At the end of a MIG torch's neck, one part must hold the contact tip and the gas nozzle, pass 250 A at 60 % duty to the tip, and let the shielding gas out into the nozzle. From the neck's end face, which has an M10 × 1 thread 14 mm deep, the nozzle's M12 × 1 seat must stop at 4 mm, the seat and its insulator fill the space round the part up to 19 mm, and beyond that the nozzle's bore is 16 mm up to 32 mm, then tapers to 13 mm at 64 mm; the tip has an M6 thread and its shoulder belongs at 42 mm. The wire's 3.9 mm liner runs through to 34 mm with the gas flowing round it. Both tip and nozzle are wear parts changed by hand and spanner; build 1,000 a year.

Everything here is round and threaded, so I turn it from brass bar, which conducts well enough over this short length. The narrowest section is the relief behind the M10 thread, 8.4 mm outside and 5 mm inside. That is 36 mm², or 7 A/mm² at 250 A.

A 13.8 mm shoulder, 4 mm thick, does two jobs: its back seats on the neck and carries current, and its front stops the nozzle seat.

The 5 mm bore leaves 7.7 mm² round the liner for gas. Two cross holes of 2.5 mm give 9.8 mm², so they don't throttle it. They sit at 24 mm, clear of the nozzle's insulator, and face opposite sides.

The M6 thread is 10 mm deep from the front face, which is also the tip's seat. Flats 9 mm apart just behind it let a spanner hold the part while the tip is changed.

CAD program (FreeCAD, mm):

```python
"""Gas diffuser."""

import FreeCAD as App
import Part
from FreeCAD import Vector

EDGE = 0.3  # the chamfer of the edges
TIP_SHOULDER = 42
# the closed half section as (radius, z), with its square outside edges broken
DIFFUSER = [
    (2.5 + EDGE, -12), (5 - EDGE, -12), (5, -12 + EDGE),
    (5, -2 - EDGE), (5 - EDGE, -2), (4.2, -2), (4.2, 0),
    (6.9 - EDGE, 0), (6.9, EDGE), (6.9, 4 - EDGE), (6.9 - EDGE, 4),
    (5.2, 4), (5.2, 6),
    (6 - EDGE, 6), (6, 6 + EDGE), (6, 16 - EDGE), (6 - EDGE, 16),
    (5.25, 16), (5.25, TIP_SHOULDER - EDGE), (5.25 - EDGE, TIP_SHOULDER),
    (2.5 + EDGE, TIP_SHOULDER), (2.5, TIP_SHOULDER - EDGE), (2.5, -12 + EDGE),
]
TIP_SEAT = (6, 1, 10)  # thread: (d, pitch, depth)
DIFFUSER_FLATS = (9, 35, TIP_SHOULDER)
GAS_HOLES = (2.5, 5, 24)  # (d, depth, z)


def turn(profile):
    """Revolves corners (radius, z) about z."""
    points = [Vector(r, 0, z) for r, z in profile]
    face = Part.Face(Part.makePolygon(points + points[:1]))
    return face.revolve(Vector(0, 0, 0), Vector(0, 0, 1), 360)


def tapped(shape, z, size, pitch, depth):
    """A tapped hole down from z, drilled three pitches deeper than its thread."""
    drilled = depth + 3 * pitch
    thread = Part.makeCylinder(size / 2, depth, Vector(0, 0, z - depth))
    drill = Part.makeCylinder((size - pitch) / 2, drilled, Vector(0, 0, z - drilled))
    return shape.cut(thread).cut(drill)


def flats(shape, across, z0, z1):
    """Two flats on a shaft, facing +x and -x."""
    for x in (across / 2, -across / 2 - 10):
        shape = shape.cut(Part.makeBox(10, 40, z1 - z0, Vector(x, -20, z0)))
    return shape


diffuser = turn(DIFFUSER)
diffuser = tapped(diffuser, TIP_SHOULDER, *TIP_SEAT)

d, depth, z = GAS_HOLES
for side in (1, -1):
    hole = Part.makeCylinder(d / 2, depth, Vector(side * 6, 0, z), Vector(-side, 0, 0))
    diffuser = diffuser.cut(hole)

diffuser = flats(diffuser, *DIFFUSER_FLATS)

result = diffuser
Part.show(result)
```
